- Holds one end of the fixed pin on which a dinosaur's jaw swings, and keeps the jaw central. Four a year.
- Distances are from the skull's middle plane, along the pin.
- Skull wall: 1.9 mm sheet, inner face at 59.1 mm. It has a 12 mm hole with flats 10 mm apart, and four 3.4 mm holes on a 16 mm square.
- Pin: 7.96 mm, ending at 57.1 mm, with an M5 thread in its end. Its last 1 mm tapers to 7.2 mm.
- Jaw: a bush flange of 15 mm diameter faces the wall at 40 mm. Around it, four screw heads of 5.7 mm on a 16 mm square stand out to 40.65 mm.
- Loads: 165 N across the pin and 50 N along it.

A pin held only in 1.9 mm sheet would tilt, so the holder is a deep cup that reaches in from the wall almost to the jaw. It is 18.8 mm long, which leaves 0.3 mm of play at the bush flange. Its end face then takes the jaw's side thrust.

That end has to pass between the jaw's four screw heads, which leave a circle of 8.5 mm radius. The boss is 13.5 mm in diameter and clears them by 1.7 mm.

I turn it from 6061 and mill the flats. A 1.8 mm spigot with two flats locates the cup in the wall and stops it turning. A 29 mm flange, 7 mm thick, has four M3 threads for screws from outside. The bore is reamed to 8 mm and ends on a 2 mm floor. An M5 screw through that floor draws the pin against it.

CAD program (CadQuery, mm):

```python
"""Shaft holder 8. z = 0 is the flange's face against the skull wall, 59.1 mm from the skull's middle plane; +z points outward."""

import cadquery as cq

SHEET = 1.9
CLEAR = {3: 3.4, 4: 4.5, 5: 5.5, 6: 6.4}  # ISO 273 clearance holes
LEAD_IN, SMALL_EDGE = 0.4, 0.3
END_PLAY = 0.3
PILOT_PLAY = 0.15  # off a journal or spigot that goes into a hole of a wall
SKULL_HALF = 61
JAW_HALF = 39
SMALL_SQUARE = 16
SMALL_FLANGE = 29
HOLDER_FLANGE = 7
HOLDER_BOSS = 13.5
SPIGOT = 1.8
FLOOR = 2
UNREAMED = 0.5
JAW_SHAFT = 8
BUSH_LIP = 1
END_SCREW = {10: 6, 8: 5, 5: 3}  # thread in each end of a pin that sits in holders, by its diameter
SKULL_IN = SKULL_HALF - SHEET
SMALL_HOLDER = SKULL_IN - JAW_HALF - BUSH_LIP - END_PLAY


def spigot(bore):
    """The pilot of a holder with that bore."""
    return bore + 4, bore + 2


def stub(d, flats, length):
    """A chamfered pilot that stands on z = 0.

    A round with two flats: it locates a pivot in its wall and keeps it from turning.
    """
    return (
        cq.Workplane("XY")
        .circle((d - PILOT_PLAY) / 2)
        .extrude(length)
        .faces(">Z")
        .edges()
        .chamfer(SMALL_EDGE)
        .intersect(cq.Workplane("XY").box(d + 1, flats - PILOT_PLAY, 3 * length))
    )


bore = JAW_SHAFT
flange = SMALL_FLANGE
pitch = SMALL_SQUARE
length = SMALL_HOLDER

part = (
    cq.Workplane("XY")
    .circle(flange / 2)
    .extrude(-HOLDER_FLANGE)
    .union(cq.Workplane("XY").circle(HOLDER_BOSS / 2).extrude(-length))
)
part = part.faces("<Z").workplane(origin=(0, 0, 0)).hole(bore, length - FLOOR - UNREAMED)
part = part.faces("<Z").workplane(origin=(0, 0, 0)).hole(bore - 0.2, length - FLOOR)
part = part.faces("<Z or >Z").edges().chamfer(LEAD_IN)

part = part.union(stub(*spigot(bore), SPIGOT))
part = part.faces(">Z").workplane(origin=(0, 0, 0)).hole(CLEAR[END_SCREW[bore]])
part = part.faces(">Z").workplane(origin=(0, 0, 0)).rarray(pitch, pitch, 2, 2).hole(3)

result = part
```
